The satellite receiver of a camera drone has a compass inside, so it stands on four posts above the wiring. Design the platform on top of the posts.

The posts are 6 mm aluminium, tapped M3, on a 60 mm square. The receiver is a round puck, 50 mm across, 10 mm high and 24 g. It is stuck down with double-sided foam tape in the middle of the square, and its cable leaves sideways. Nothing magnetic may be near it, and it needs a clear view of the sky. Loads are only its own weight, vibration and the odd knock in handling. We build 100 aircraft a year, with one platform each.

For a compass the first question is material. Phenolic laminate is neither magnetic nor conductive, so it disturbs neither the compass nor the aerial. I rout the plate from 2 mm sheet, which is ample for 24 g.

The posts set the outline. Four 3.4 mm holes on the 60 mm square, with 4 mm from hole centre to edge, make a plate 68 mm square. The corners are rounded at 4 mm about the same centres, so each 6 mm post is fully covered and no sharp corner sticks out.

The 50 mm puck fits between the screw heads. A 20 mm hole in the middle saves weight and still leaves a ring 15 mm wide for the tape.

The part in OpenSCAD (millimetres):

```openscad
// Receiver plate.

$fn = 96;

PLATE_T = 2;
M3_CLEAR = 3.4;
GIMBAL_VENT = 20;
GPS_PLATE = 68;
GPS_POST = 30;

eps = 0.01;

// The children in all four quadrants.
module mirrored(x, y) {
    for (sx = [-1, 1], sy = [-1, 1])
        translate([sx * x, sy * y])
            children();
}

module rounded_square(size, r) {
    offset(r = r)
        square(size - 2 * r, center = true);
}

module plate() {
    difference() {
        linear_extrude(height = PLATE_T)
            rounded_square(GPS_PLATE, GPS_PLATE / 2 - GPS_POST);

        translate([0, 0, -eps])
            cylinder(h = PLATE_T + 2 * eps, d = GIMBAL_VENT);

        mirrored(GPS_POST, GPS_POST)
            translate([0, 0, -eps])
                cylinder(h = PLATE_T + 2 * eps, d = M3_CLEAR);
    }
}

plate();
```
